Servo motor shaft, 20,000 a year. Stations are from the mounting face, plus toward the load.

- Load: 14 h6 to +30, key 5 × 5 × 20 centred at +17, M5 thread in the end; the load's hub needs a stop.
- Lip seal for 15 mm: −2 to +3.
- Bearings: 6202 from −3.5 to −14.5, held both ways; 6001 from −82 to −90.
- Rotor, pressed on from behind: bore 17 mm, −19.5 to −80.5, with a 3 mm tab 7.5 mm from the axis.
- Brake body: bore 14 mm, −93 to −106.9.
- Brake hub: bore 10 mm, −110.5 to −116.5, 3 × 3 key, held both ways.
- Encoder magnet holder: bore 5 mm, seated at −119; magnet at −123.5.
- Worst loads: 180 N across at +17, 90 N along, 6.7 N m at the load, 2.2 N m at the brake; 6,000 rpm.

Bearings, rotor and encoder must run on one axis, so the seats are ground between centres on a single C45 bar, bought quenched and tempered. It is turned and milled first, and induction hardened under the seal lip. In a plain M5 hole the front centre would have no seat: its 60° point would ride on the edge of the thread. So the mouth of that hole has a 60° countersink 8 mm across; it is 2.6 mm deep and leaves 7.4 mm of thread.

- A 19 mm collar stops the front bearing and the rotor. Behind it every diameter steps down, so each part there slides on from the rear.
- The seal land is 14.95 mm. The 15 mm bearing ring slips over it, and its front end at +4 stops the load's hub.
- Circlip grooves hold the front bearing and the brake hub.
- The rotor and brake keyways run out to the rear; the rotor's tab enters that way.
- Reliefs 0.2 mm deep at the ground shoulders let the wheel run out. The shoulder at −119 has none: the corner that the wheel leaves there must stay within the 0.3 mm chamfer in the magnet holder's bore.
- Bending at the front bearing is 180 × 26 / 331 = 14 MPa. Torsion on the 11 mm round left beside the load's keyway is 26 MPa. Both are low for this steel; the standard fits set the diameters.

The model, in CadQuery:

```python
"""Shaft."""

from math import radians, tan
import cadquery as cq

LEAD_IN = 0.5
PILOT_H = 3
FRONT_BEARING = (15, 35, 11)
REAR_BEARING = (12, 28, 8)
Z_FRONT_BEARING, Z_REAR_BEARING, WAVE_ROOM = -3.5, -82, 1
Z_COLLAR = Z_FRONT_BEARING - FRONT_BEARING[2]
Z_WAVE_FLOOR = Z_REAR_BEARING - REAR_BEARING[2] - WAVE_ROOM
SHAFT_CLIP = (14.3, 1, 2.2, 3.6)
HUB_CLIP = (9.6, 1, 1.8, 3.3)
CLIP_PLAY = 0.1
SHAFT_D, SHAFT_OUT = 13.99, 30
SEAL_LAND_D, Z_HUB_STOP = 14.95, PILOT_H + 1  # the land of the lip seal ends in a shoulder for the load's hub
KEY_W, KEY_L, KEY_GRIP, KEYWAY_FLOOR, Z_KEY = 5, 20, 0.03, 4, 17  # keyway 5 P9
END_THREAD, END_THREAD_L, END_DRILL_L, END_SINK = 5, 10, 13, 8  # the 60 degree sink seats the front centre for grinding
SHEET = 0.5
SHEETS = 104
Z_STACK = -24
STACK = SHEET * SHEETS
Z_STACK_BACK = Z_STACK - STACK
CORE_BORE = 17
CORE_GRIP = 0.02
TAB_W = 3
TAB_PLAY = 0.06
TAB_FLOOR = 7.3
RING_T = 4.5
COLLAR_D, BEARING_GRIP, RELIEF_W, RELIEF_DEPTH = 19, 0.01, 1.3, 0.2
SHOULDER_D, NECK_D, HUB_BORE, TAIL_D, TAIL_GRIP, Z_TAIL, Z_SHAFT_END = 14.5, 11.5, 10, 5, 0.01, -119, -123
HUB_L = 6
HUB_PLAY = 0.02
Z_HUB = -110.5
HUB_KEY_W = 3
HUB_KEY_FLOOR = 3.2


def half_section(points):
    """A closed outline of (radius, z), to be revolved about Z."""
    return cq.Workplane("XZ").polyline(points).close()


def inside_of(profile):
    """The half section between a profile and the axis."""
    return half_section([(0, profile[0][1]), *profile, (0, profile[-1][1])])


def ring_section(inner, outer, z0, z1):
    return half_section([(inner / 2, z0), (outer / 2, z0), (outer / 2, z1), (inner / 2, z1)])


def tapped(size, pitch, thread_l, drill_l):
    """Half section of a blind tapped hole that goes down from z = 0."""
    core = (size - pitch) / 2
    return half_section([(0, 0), (size / 2, 0), (size / 2, -thread_l), (core, -thread_l), (core, -drill_l), (0, -drill_l - core * tan(radians(20)))])


Z_CORE = Z_STACK + RING_T
SHAFT_STEPS = [(SHAFT_D, Z_HUB_STOP), (SEAL_LAND_D, Z_FRONT_BEARING + SHAFT_CLIP[1] / 2), (FRONT_BEARING[0] + BEARING_GRIP, Z_COLLAR), (COLLAR_D, Z_CORE),
               (CORE_BORE + CORE_GRIP, Z_STACK_BACK - RING_T), (SHOULDER_D, Z_REAR_BEARING), (REAR_BEARING[0] + BEARING_GRIP, Z_WAVE_FLOOR + 0.5),
               (NECK_D, Z_HUB), (HUB_BORE - HUB_PLAY, Z_TAIL), (TAIL_D + TAIL_GRIP, Z_SHAFT_END)]
SHAFT_GROOVES = [(SHAFT_CLIP[0], Z_FRONT_BEARING + SHAFT_CLIP[1] + CLIP_PLAY, SHAFT_CLIP[1] + CLIP_PLAY),
                 (HUB_CLIP[0], Z_HUB - HUB_L, HUB_CLIP[1] + CLIP_PLAY),
                 *[(d - 2 * RELIEF_DEPTH, z + RELIEF_W, RELIEF_W) for d, z in ((SHAFT_D, Z_HUB_STOP), (FRONT_BEARING[0], Z_COLLAR))],
                 *[(d - 2 * RELIEF_DEPTH, z, RELIEF_W) for d, z in ((CORE_BORE, Z_CORE), (REAR_BEARING[0], Z_REAR_BEARING), (HUB_BORE, Z_HUB))]]
KEYWAYS = [(KEY_W - KEY_GRIP, KEYWAY_FLOOR, Z_KEY + KEY_L / 2, Z_KEY - KEY_L / 2),
           (TAB_W + TAB_PLAY, TAB_FLOOR, Z_STACK + TAB_W / 2 + 0.5, Z_REAR_BEARING - 0.5),
           (HUB_KEY_W - KEY_GRIP, HUB_KEY_FLOOR, Z_HUB + HUB_KEY_W / 2, Z_TAIL - HUB_KEY_W)]
CENTRE_HOLE = 2.5


def shaft_profile():
    """The shaft's outline from the front. Each shoulder has a chamfer; a step under 0.6 is a plain lead-in."""
    first, last = SHAFT_STEPS[0][0], SHAFT_STEPS[-1][0]
    points = [(first / 2 - LEAD_IN, SHAFT_OUT), (first / 2, SHAFT_OUT - LEAD_IN)]
    for (d, z), (following, _) in zip(SHAFT_STEPS, SHAFT_STEPS[1:]):
        small, large, way = min(d, following), max(d, following), 1 if d > following else -1
        edge = min(LEAD_IN, (large - small) / 6)
        step = [(small / 2, z), (large / 2 - edge, z), (large / 2, z + way * edge)]
        if large - small < 0.6:
            step = [(small / 2, z), (large / 2, z + way * (large - small) / 2)]
        points += step[::-way]
    return points + [(last / 2, Z_SHAFT_END + LEAD_IN), (last / 2 - LEAD_IN, Z_SHAFT_END)]


shaft = inside_of(shaft_profile()).revolve(360, (0, 0, 0), (0, 1, 0))
for root, z, width in SHAFT_GROOVES:
    shaft = shaft.cut(ring_section(root, COLLAR_D + 1, z, z - width).revolve(360, (0, 0, 0), (0, 1, 0)))

end_hole = tapped(END_THREAD, 0.8, END_THREAD_L, END_DRILL_L).revolve(360, (0, 0, 0), (0, 1, 0))
end_sink = half_section([(0, SHAFT_OUT), (END_SINK / 2, SHAFT_OUT), (0, SHAFT_OUT - END_SINK / 2 / tan(radians(30)))]).revolve(360, (0, 0, 0), (0, 1, 0))
centre_hole = half_section([(0, Z_SHAFT_END), (CENTRE_HOLE / 2, Z_SHAFT_END), (0, Z_SHAFT_END + CENTRE_HOLE / 2 / tan(radians(30)))]).revolve(360, (0, 0, 0), (0, 1, 0))
shaft = shaft.cut(end_hole.translate((0, 0, SHAFT_OUT))).cut(end_sink).cut(centre_hole)

for width, floor, front, back in KEYWAYS:
    keyway = (
        cq.Workplane("XZ", origin=(0, floor, (front + back) / 2))
        .slot2D(front - back, width, 90)
        .extrude(-KEY_W)
    )
    shaft = shaft.cut(keyway)

result = shaft
```
